Draw the gear that goes on the knee motor's gearhead. Measure downward from the gearhead's face.

The output shaft is 10 mm, ends at 19.5 mm, and has a 3 x 3 x 10 key from 9.5 mm to its end, standing 1.2 mm proud. Nothing may be pressed or knocked onto it. The mating gear is module 1 with 44 teeth, 40 mm away, its teeth between 19 and 25 mm down. The frame plate above you ends at 6 mm.

From below, a fixed 12 mm stub reaches up to 20.5 mm from a 14.5 mm shoulder at 25.3 mm, and a 12 x 21 x 5 ball bearing is available to run on it. The gearhead's shaft should not carry the tooth force. Torque is 8 N m running and 12 at peak, reversing, in grease. Two off each year.

Centre distance and mate fix 36 teeth of module 1. At 12 N m the tooth force is 12 / 0.018 = 667 N. On a 6 mm face that is about 300 MPa at the root, so the gear is 42CrMo4 with hardened teeth.

The teeth lie almost wholly below the shaft's end, which leaves room for the ball bearing inside them. Its 21 mm seat is sunk 5 mm into the underside, straight under the tooth force, and over 6 mm of metal remains below the tooth roots. A shallow 18 mm relief keeps the inner ring free.

A 25 mm hub, 10 mm long, reaches up over the key. The bore is ground to 10.02 mm, so it slides on by hand, and retaining compound takes up the play. An M4 set screw bears on the key. Blank turned, teeth hobbed, keyway broached.

The model, in CadQuery:

```python
"""Motor spur. The origin lies in the middle of its underside, 25 mm below the gearhead's face, and z points up to that face."""

import math
import cadquery as cq

SPUR_MODULE = 1
MOTOR_TEETH = 36
LEAD_IN = 0.3
SLIP = 0.02  # play of a hub on its shaft
GRIP = 0.01
TAIL_BEARING = (12, 21, 5)  # 6801, in the gear's underside: bore, outside, width
KEY_W = 3
KEY_HUB = 1.4
SHAFT_D = 10
SPUR_HUB_L = 10
SPUR_FACE = 6
SPUR_SCREW = 5
SPUR_BACKLASH = 0.08
MOTOR_HUB_D = 25
HUB_FILLET = 0.8
TAIL_RELIEF = (18, 0.5)


def sin(angle):
    return math.sin(math.radians(angle))


def cos(angle):
    return math.cos(math.radians(angle))


def polar(radius, angle):
    return radius * cos(angle), radius * sin(angle)


def flank(module, teeth, backlash):
    """Radius and half angle of an involute tooth, 20 degrees, at its foot, middle and tip."""
    pitch = module * teeth / 2
    base = pitch * cos(20)
    involute = lambda r: math.degrees(math.sqrt((r / base) ** 2 - 1) - math.acos(base / r))
    foot, tip = max(base, pitch - module), pitch + module
    half = math.degrees((math.pi * module - backlash) / 4 / pitch) + involute(pitch)
    return [(r, half - involute(r)) for r in (foot, pitch, tip)]


def spur_outline(module, teeth, backlash):
    foot, middle, tip = flank(module, teeth, 2 * backlash)
    root, step = module * (teeth / 2 - 1.25), 360 / teeth
    wheel = cq.Workplane("XY").moveTo(*polar(root, -foot[1]))
    for a in (k * step for k in range(teeth)):
        wheel = (
            wheel.lineTo(*polar(foot[0], a - foot[1]))
            .threePointArc(polar(middle[0], a - middle[1]), polar(tip[0], a - tip[1]))
            .threePointArc(polar(tip[0], a), polar(tip[0], a + tip[1]))
            .threePointArc(polar(middle[0], a + middle[1]), polar(foot[0], a + foot[1]))
            .lineTo(*polar(root, a + foot[1]))
            .threePointArc(polar(root, a + step / 2), polar(root, a + step - foot[1]))
        )
    return wheel.close()


teeth = MOTOR_TEETH
hub_d = MOTOR_HUB_D
bore = SHAFT_D + SLIP
height = SPUR_FACE + SPUR_HUB_L

gear = (
    spur_outline(SPUR_MODULE, teeth, SPUR_BACKLASH)
    .extrude(SPUR_FACE)
    .union(cq.Workplane("XY").circle(hub_d / 2).extrude(height))
)
gear = gear.faces(">Z").edges().chamfer(LEAD_IN)
gear = gear.edges(cq.selectors.NearestToPointSelector((0, 0, SPUR_FACE))).fillet(HUB_FILLET)

# bore with its lead-in, keyway and screw
gear = gear.cut(cq.Workplane("XY").circle(bore / 2).extrude(height))
gear = gear.faces(">Z").edges(cq.selectors.RadiusNthSelector(0)).chamfer(LEAD_IN)
gear = gear.cut(
    cq.Workplane("XY").rect(SHAFT_D / 2 + KEY_HUB, KEY_W, centered=(False, True)).extrude(height)
)
gear = gear.cut(
    cq.Workplane("YZ", origin=(0, 0, height - SPUR_SCREW)).circle(2).extrude(hub_d)
)

# the tail bearing lies inside the teeth and takes their force
gear = gear.cut(
    cq.Workplane("XY").circle((TAIL_BEARING[1] - GRIP) / 2).extrude(TAIL_BEARING[2])
)
gear = (
    gear.faces("<Z")
    .edges(cq.selectors.NearestToPointSelector((0, 0, 0)))
    .chamfer(LEAD_IN)
)
gear = gear.cut(
    cq.Workplane("XY").circle(TAIL_RELIEF[0] / 2).extrude(TAIL_BEARING[2] + TAIL_RELIEF[1])
)

result = gear
```
